Eight legs of a motion platform push on this deck. Datum: its centre and underside, x forward; * repeats every 90°. A floor plate below sends up M6 screws at (430, ±120)* and, turned 45°, (422, ±100)*. The deck's top is at 38 mm. Leg sockets centre on (370.5, ±148)*, each with M5 screws at ±39 mm in x and ±36.5 mm in y, and 8 mm dowels at ±48 mm in y. Each pushes with up to 2.5 kN. Under each, a rubber foot with an M10 stud bears at 21 mm height. A flush 3 mm cover, 486 mm over its axis sides and 466 mm over its diagonals, opens onto the electronics; units 29 mm high lie under the deck itself, and the corners of 31 mm ones reach under the cover's ledge. A panel 198 mm wide and 20 mm deep has its face at x −438. M25 bushings: (312, ±78)*, (283, ±136)*. M8 earth studs: (281, ±103)*. Lamp, 5 mm: x −297.

Each leg's push should go straight into the rubber foot below it, not through a thin deck. So every socket stands on a solid pad, 120 mm across and 17 mm thick. Its underside is at 38 − 17 = 21 mm, where the foot bears, and it gives the M5 screws and the M10 stud their threads.

Between the pads the deck is 6 mm thick, which leaves 32 mm of height for the 29 mm units, and 1 mm over the corners of the 31 mm ones. Walls 14 mm thick take the M6 threads, 16 mm deep. Six ribs, 10 mm wide, run in from the walls.

At 30 a year I rout it from 6061-T6 plate. The pocket comes first, because the plate moves as it is hollowed; the deck is faced and drilled afterwards. Inside corners are R8.5 for the cutter, save the two in the panel's bay: the panel's own corners need R5.2 there, from a 10 mm cutter. The cover lies on a ledge 17 mm wide, with 5.4 mm holes for clinch nuts. The panel's bay has 0.2 mm of play on each side.

CAD program (CadQuery, mm):

```python
"""Base housing."""

import math
import cadquery as cq

PITCH = {3: 0.5, 4: 0.7, 5: 0.8, 6: 1, 8: 1.25, 10: 1.5}
FLOOR_THREAD = 16
LOCATOR_D = 8
LOCATOR_L = 12
LOCATOR_OUT = 3.3
LOCATOR_SEAT = LOCATOR_L - LOCATOR_OUT
HOUSING, HOUSING_H, HOUSING_R, HOUSING_NOTCH, HOUSING_EDGE = (437, 429), 38, 70, (396, 53), 5
WALL, DECK_T, POCKET_R = 14, 6, 8.5
RIB_W, RIB_FROM, RIB_ANGLES = 10, 320, (45, 90, 135, 225, 270, 315)
PAD_D, PAD_T = 120, 17  # thick deck under each pod
FLOOR_SCREW_SIDE, FLOOR_SCREW_DIAGONAL = 120, 100  # along the walls
COVER = (243, 233)
COVER_T = 3
COVER_BEVEL = 22
LEDGE = 17
CLINCH_HOLE = 5.4
BUSHINGS, BUSHING_D, LAMP_X = ((312, 78), (283, 136)), 25, -297
EARTH_STUD = (281, 103)  # a spare earth point beside each pod; the legs run on 48 V and need none
PANEL_W = 198
PANEL_DEPTH = 20
PANEL_X = -438
BALL_AT = (353, 148)
POD_BOLT_X = (-21.5, 56.5)
POD_BOLT_Y = 36.5
POD_MIDDLE, POD_DOWEL_Y = sum(POD_BOLT_X) / 2, 48
PAD_AT = (BALL_AT[0] + POD_MIDDLE, BALL_AT[1])


def sin(a):
    return math.sin(math.radians(a))


def cos(a):
    return math.cos(math.radians(a))


def tan(a):
    return math.tan(math.radians(a))


def polar(r, angles):
    return [(r * cos(a), r * sin(a)) for a in angles]


def turned_by(point, a):
    return point[0] * cos(a) - point[1] * sin(a), point[0] * sin(a) + point[1] * cos(a)


def eight(x, y):
    """A point beside each pod, in the order of the legs."""
    return [turned_by((x, hand * y), side) for side, hand in SIDES]


SIDES = [(180 + 90 * ((k + 1) // 2), 1 - 2 * (k % 2)) for k in range(8)]  # each pod's side of the base; 1 for an outward leg


def octagon(size, grow=0):
    side, diagonal = size[0] + grow, size[1] + grow
    corner = diagonal * math.sqrt(2) - side
    return [turned_by((side, y), a) for a in (0, 90, 180, 270) for y in (-corner, corner)]


def notched_octagon(size, radius, notch, notch_r, height, inset=0):
    corners, (apex, half) = octagon(size, -inset), notch
    slope = half / (size[0] - apex)
    apex -= inset * math.hypot(1, 1 / slope)
    half = (size[0] - inset - apex) * slope
    points = [corners[0], (corners[0][0], -half), (apex, 0), (corners[0][0], half), *corners[1:]]
    return (
        cq.Workplane("XY")
        .polyline(points)
        .close()
        .extrude(height)
        .edges("|Z")
        .filter(lambda e: abs(e.Center().y) > half + 1)
        .fillet(radius - inset)
        .edges("|Z")
        .filter(lambda e: abs(e.Center().y) < half + 1)
        .fillet(notch_r)
    )


def tapped(d, depth, pitch=None):
    """A blind tapped hole into -z: thread to depth, the tap drill three pitches further."""
    pitch = pitch or PITCH[d]
    core, floor = (d - pitch) / 2, -depth - 3 * pitch
    return (
        cq.Workplane("XZ")
        .polyline([(0, 1), (d / 2, 1), (d / 2, -depth), (core, -depth), (core, floor), (0, floor - core * tan(20))])
        .close()
        .revolve(360, (0, 0, 0), (0, 1, 0))
    )


def placed(hole, points, z=0):
    """A copy of the hole at each point, at height z."""
    shape = hole.val()
    return cq.Workplane("XY", origin=(0, 0, z)).pushPoints(points).eachpoint(lambda loc: shape.moved(loc), True)


POD_BOLTS = [p for x in POD_BOLT_X for y in (-POD_BOLT_Y, POD_BOLT_Y) for p in eight(BALL_AT[0] + x, BALL_AT[1] + y)]
POD_DOWELS = [(POD_MIDDLE, s * POD_DOWEL_Y) for s in (-1, 1)]
DECK_DOWELS = [p for x, y in POD_DOWELS for p in eight(BALL_AT[0] + x, BALL_AT[1] + y)]
FLOOR_SCREWS = eight(HOUSING[0] - WALL / 2, FLOOR_SCREW_SIDE) + [turned_by(p, 45) for p in eight(HOUSING[1] - WALL / 2, FLOOR_SCREW_DIAGONAL)]
COVER_SCREWS = polar(COVER[0] - LEDGE / 2, range(0, 360, 90)) + polar(COVER[1] - LEDGE / 2, range(45, 360, 90))


def at_rib_or_pad(edge):
    """Whether an upright edge is a corner of the wall with a rib or a pad, clear of the notch and the outer rounds."""
    c = edge.Center()
    return 400 < math.hypot(c.x, c.y) < 442 and abs(c.y) > 80


def housing_pocket(pads, height):
    """The room under the deck, between the ribs"""
    pocket = notched_octagon(HOUSING, HOUSING_R, HOUSING_NOTCH, POCKET_R, height, WALL)
    for a in RIB_ANGLES:
        pocket = pocket.cut(cq.Workplane("XY").pushPoints(polar(RIB_FROM + 100, [a])).slot2D(200, RIB_W, a).extrude(height))
    if pads:
        pad_angle = math.degrees(math.atan2(PAD_AT[1], PAD_AT[0]))
        for start in (-pad_angle, pad_angle):
            pocket = pocket.cut(
                cq.Workplane("XY").polarArray(math.hypot(*PAD_AT), start, 360, 4).circle(PAD_D / 2).extrude(height)
            )
    return pocket.edges("|Z").filter(at_rib_or_pad).fillet(POCKET_R)


housing = notched_octagon(HOUSING, HOUSING_R, HOUSING_NOTCH, POCKET_R, HOUSING_H).faces(">Z").edges().chamfer(HOUSING_EDGE)
housing = housing.cut(housing_pocket(False, HOUSING_H - PAD_T))
housing = housing.cut(housing_pocket(True, HOUSING_H - DECK_T))

cover_seat = (
    cq.Workplane("XY", origin=(0, 0, HOUSING_H - COVER_T))
    .polyline(octagon(COVER))
    .close()
    .workplane(offset=COVER_T)
    .polyline(octagon(COVER, COVER_BEVEL))
    .close()
    .loft()
)
opening = cq.Workplane("XY").polyline(octagon(COVER, -LEDGE)).close().extrude(HOUSING_H).edges("|Z").fillet(POCKET_R)
panel_bay = (
    cq.Workplane("XY", origin=(PANEL_X, 0, 0))
    .rect(2 * PANEL_DEPTH + 0.4, PANEL_W + 0.4)
    .extrude(HOUSING_H)
    .edges("|Z")
    .fillet(5.2)
)
housing = housing.cut(cover_seat).cut(opening).cut(panel_bay)

through = ((10, eight(*PAD_AT)), (BUSHING_D, [p for b in BUSHINGS for p in eight(*b)]), (8, eight(*EARTH_STUD)), (5, [(LAMP_X, 0)]), (CLINCH_HOLE, COVER_SCREWS))
for d, holes in through:
    housing = housing.cut(cq.Workplane("XY").pushPoints(holes).circle(d / 2).extrude(HOUSING_H))

housing = housing.cut(placed(tapped(5, PAD_T + 2), POD_BOLTS, HOUSING_H))
housing = housing.cut(
    cq.Workplane("XY", origin=(0, 0, HOUSING_H)).pushPoints(DECK_DOWELS).circle(LOCATOR_D / 2).extrude(-LOCATOR_SEAT)
)
housing = housing.cut(placed(tapped(6, FLOOR_THREAD).rotate((0, 0, 0), (1, 0, 0), 180), FLOOR_SCREWS))

result = housing
```
